Each end of the chassis has an 8 mm steel deck plate with a free outer edge. It needs a stiffener across it, welded on top. At the rear, the same piece is also what the door closes against and latches behind.

Take the deck's top face as z = 0, the machine's centre plane as y = 0, and the closed door's outer face as x = 0, positive outward. The door's sheet is 2 mm thick and starts at z = 21. Its side rims leave 688 mm clear between them. The latch turns at y = −285, z = 64. When shut, its tongue points down to z = 4, with its gripping face at x = −42.5.

Loads are a hand's pull on the door, and knocks passed up from a sensor leg under the deck. Two per machine, 20 a year.

A closed section suits this best: it stiffens the deck's edge in bending and twist, and gives the door two flat faces. I use square tube, 40 × 40 × 3 mm in S235, sawn to length and welded to the deck. Bent sheet would need more work for the same section.

The latch settles the depth. With the outer face against the door's inside at x = −2, the back lies at x = −42, and the tongue has 0.5 mm before it grips. The top is at z = 40, so the door's sheet overlaps the tube by 19 mm and the tongue lies behind it over nearly its full height.

The length is 640 mm. That leaves 24 mm to each door rim and still runs 35 mm past the latch. There are no holes, so either end can go either way.

The model, in CadQuery:

```python
"""End beam. Drawn along x about its own middle; on the deck it lies along y, with that middle at x = -22, y = 0, z = 20."""

import cadquery as cq

TUBE, WALL = 40, 3  # the frame is 40 mm tube of several depths
END_BEAM_LONG = 640


def oblong(w, h, r):
    return cq.Sketch().rect(w, h).vertices().fillet(r).reset()


def box_section(w, h, wall=WALL):
    return oblong(w, h, 1.5 * wall).face(oblong(w - 2 * wall, h - 2 * wall, 0.5 * wall), mode="s")


def tube(w, h, length):
    return cq.Workplane("YZ").placeSketch(box_section(w, h)).extrude(length / 2, both=True)


result = tube(TUBE, TUBE, END_BEAM_LONG)
```
